This is the upper cover of a spraying drone's nose. It keeps rain, spray and hose water off the electronics, and comes off for service. Coordinates are in mm: x from the centreline, y rearward (the nose is negative), z from the ground.

- A lower shell ends along the line (±53, -352, 330), (±89, -312, 348), (±137.5, -250, 351).
- Two plates can take M3 threads: the deck, top at z 329, and the front plate, top at z 387.
- The front plate's ears, with the arm-hinge screws, reach x ±163.5 at y -166 and should be covered.
- The tallest thing inside is a hood, 140 wide, up to z 393. It runs back under the tank to y -125. The hood is sealed, and so are the cases of the flight controller and both receivers.
- The tank's front face stands at y -149.
- Airflow from the rotors, sun, chemicals, 0 to 40 °C.
- It should be easy to see in a field.
- 500 a year.

Sun and visibility settle the material: ASA moulded in yellow, with a 2.5 mm wall. Moulding also gives the screw posts in the same shot.

The skin slopes from about z 486 at the back to about 345 at the nose, well above the hood. Three ridges run along it; at the back the middle one stands 10 mm above the valleys beside it. They stiffen a wide, thin skin and fade out toward the nose. The rim follows the lower shell's line, then climbs to two wings that reach x ±167 and cover the plate's ears. A rear wall at y -152 stands 3 mm short of the tank. It ends at z 404, to pass 11 mm above the hood, which leaves 17 mm open above the front plate; the sides are open too, between the lower shell and the arm hinges. So the cover sheds water from above but does not seal: a hose can drive water in there, and the sealed hood and cases must keep it out.

Most sides lean by 10 degrees, a short stretch and the rear wall by about 1, so the part leaves the mould straight upward.

Six posts reach down to the plates, four to the deck and two to the front plate. Each has a 6 mm well for the driver and a 4.5 mm floor under the M3 screw's head.

The model, in build123d:

```python
"""Canopy."""

import functools
import math
from build123d import *

CLEAR = {3: 3.4, 4: 4.5, 5: 5.5, 6: 6.6}
UP, DOWN = (0, 0, 1), (0, 0, -1)
SIDES = (1, -1)
PLATE_T, MID_T = 3, 4
RAIL_H = 54
Z_DECK = 326
Z_RAIL = Z_DECK + PLATE_T
Z_MID = Z_RAIL + RAIL_H
Z_REAR = Z_MID + MID_T
WALL = 2.5
CANOPY_ROWS = [(-148, 487, 477, 74, 481, 118, 436, 424, 412), (-175, 481, 473, 77, 474, 118, 426, 416, 408), (-205, 470, 464, 80, 461, 118, 411, 402, 394), (-235, 454, 450, 82, 442, 117, 392, 378, 360),
               (-265, 434, 431, 82, 417, 117, 375, 361, 345), (-295, 408, 405, 78, 392, 117, 358, 345, 330), (-325, 376, 374, 70, 366, 117, 340, 328, 312), (-356, 338, 337, 64, 333, 117, 312, 300, 286)]
CANOPY_BACK = -152
CANOPY_RIM = [(53, -352, 330), (89, -312, 348), (137.5, -250, 351), (137, -212, 389)]
WING = [(137, -212, 389), (167, -176, 398), (161, CANOPY_BACK, 404)]
CANOPY_LEAN, CANOPY_SCREWS = 10, [(58, -330, Z_RAIL), (126, -247, Z_RAIL), (128, -162, Z_REAR)]
BOSS_OUT, BOSS_BORE, BOSS_FLOOR = 9.6, 6, 4.5


def turned(profile, axis=Axis.Z):
    """The solid that a profile of (radius, place along the axis) sweeps."""
    points = [(r, 0, z) if axis == Axis.Z else (z, r, 0) for r, z in profile]
    return Solid.revolve(Face(Wire.make_polygon(points)), 360, axis)


def rod(d, length, at=(0, 0, 0), along=UP):
    return Solid.make_cylinder(d / 2, length, Plane(origin=at, z_dir=along))


def block(x, y, z):
    """A box between the given pairs of coordinates."""
    return Solid.make_box(abs(x[1] - x[0]), abs(y[1] - y[0]), abs(z[1] - z[0]), Plane((min(x), min(y), min(z))))


def facet(a, b, lean):
    """The face through the edge a to b (anticlockwise from above) that leans inward going up."""
    a, edge = Vector(a), Vector(b) - Vector(a)
    out = Vector(edge.Y, -edge.X, 0).normalized()
    return a, edge.cross(Vector(UP) - out * math.tan(math.radians(lean))).normalized()


def faceted(faces, inset=0.0, radius=0.0, mirrored=True):
    """The convex solid behind the faces (and their mirror images), each moved in by inset."""
    solid = block((-400, 400), (-500, 500), (0, 800))
    for point, normal in faces:
        point, normal = Vector(point), Vector(normal).normalized()
        for s in SIDES if mirrored and abs(normal.X) > 1e-6 else (1,):
            n = Vector(s * normal.X, normal.Y, normal.Z)
            solid = solid.split(Plane(origin=Vector(s * point.X, point.Y, point.Z) - n * inset, z_dir=n), keep=Keep.BOTTOM)
    solid = solid.solids()[0]
    return solid.fillet(radius, solid.edges()) if radius else solid


def across(profile, width=400):
    """A side profile of (y, z), drawn out across the aircraft."""
    return Solid.extrude(Face(Wire.make_polygon([(-width, y, z) for y, z in profile])), (2 * width, 0, 0))


def boss(x, y, z, height, d0, draft=0.5):
    """A drafted post that grows wider from z on; height may be negative."""
    r = d0 / 2
    return Pos(x, y, z) * turned([(0, 0), (r, 0), (r + abs(height) * math.tan(math.radians(draft)), height), (0, height)])


def canopy_line(row):
    y, ridge, valley, hump_x, hump_z, foot_x, foot_z, ledge, wing = row
    return [Vector(x, y, z) for x, z in ((0, ridge), (hump_x * 0.22, ridge * 0.42 + valley * 0.58), (hump_x * 0.55, valley), (hump_x, hump_z), (hump_x + (foot_x - hump_x) * 0.45, hump_z + (foot_z - hump_z) * 0.42),
                                         (foot_x - 7, foot_z + 3), (foot_x, foot_z), (foot_x + 3, foot_z - 5), (138, ledge), (185, wing))]


@functools.cache
def canopy_dome(inset):
    """Three ridges that fade toward the nose, a flank and a ledge each side."""
    lines = [canopy_line(row) for row in CANOPY_ROWS]
    sections = []
    for k, line in enumerate(lines):
        points = []
        for i, p in enumerate(line):
            along = lines[max(k - 1, 0)][i] - lines[min(k + 1, len(lines) - 1)][i]
            side = (p - line[i - 1]).normalized() + (line[min(i + 1, len(line) - 1)] - line[min(i, len(line) - 2)]).normalized() if i else Vector(1, 0, 0)
            n = side.cross(along).normalized()
            points.append(p - Vector(n.X, 0, n.Z) * inset / (n.X ** 2 + n.Z ** 2))
        other = [Vector(-p.X, p.Y, p.Z) for p in points]
        skirt = [*points[5:], Vector(200, line[0].Y, 250), Vector(-200, line[0].Y, 250), *other[:4:-1]]
        sections.append(Wire([Edge.make_spline(other[5::-1]), Edge.make_spline(points[:6]), *(Edge.make_line(a, b) for a, b in zip(skirt, skirt[1:]))]))
    return Solid.make_loft(sections)


def rim_faces(lean):
    rim = [(-CANOPY_RIM[0][0], *CANOPY_RIM[0][1:]), *CANOPY_RIM]
    return [facet(a, b, lean) for a, b in zip(rim, rim[1:])]


def under_rim(lift=0.0):
    """All that lies below the canopy's rim."""
    line = [(y, z + lift) for _, y, z in (*CANOPY_RIM, WING[2])]
    return across([(-500, 100), (-500, line[0][1]), *line, (0, line[-1][1]), (0, 100)])


@functools.cache
def canopy_body(inset=0.0):
    back = ((0, CANOPY_BACK, WING[2][2]), (0, 1, 0.02))
    plan = faceted([*rim_faces(CANOPY_LEAN)[:3], facet(CANOPY_RIM[2], (*CANOPY_RIM[3][:2], CANOPY_RIM[2][2]), 1), back], inset)
    wings = faceted([facet(*WING[:2], CANOPY_LEAN), facet(*WING[1:], CANOPY_LEAN), back, ((0, 0, 370), DOWN)], inset)
    return (plan.fuse(wings).clean() & canopy_dome(inset)).solids()[0]


def screw_wells(screws, skin):
    """Posts that reach from the skin down to a plate, and the wells in which their screws sit."""
    for x, y, z in screws:
        add(boss(x, y, z, 90, BOSS_OUT) & skin)
        add(boss(x, y, z + BOSS_FLOOR, 90, BOSS_BORE), mode=Mode.SUBTRACT)
        add(rod(CLEAR[3], 10, (x, y, z - 1)), mode=Mode.SUBTRACT)


@functools.cache
def make_canopy():
    with BuildPart() as part:
        add(canopy_body())
        add(canopy_body(WALL), mode=Mode.SUBTRACT)
        add(under_rim(), mode=Mode.SUBTRACT)
        screw_wells([(s * x, y, z) for s in SIDES for x, y, z in CANOPY_SCREWS], canopy_dome(WALL / 2))
    return part.part


result = make_canopy()
```
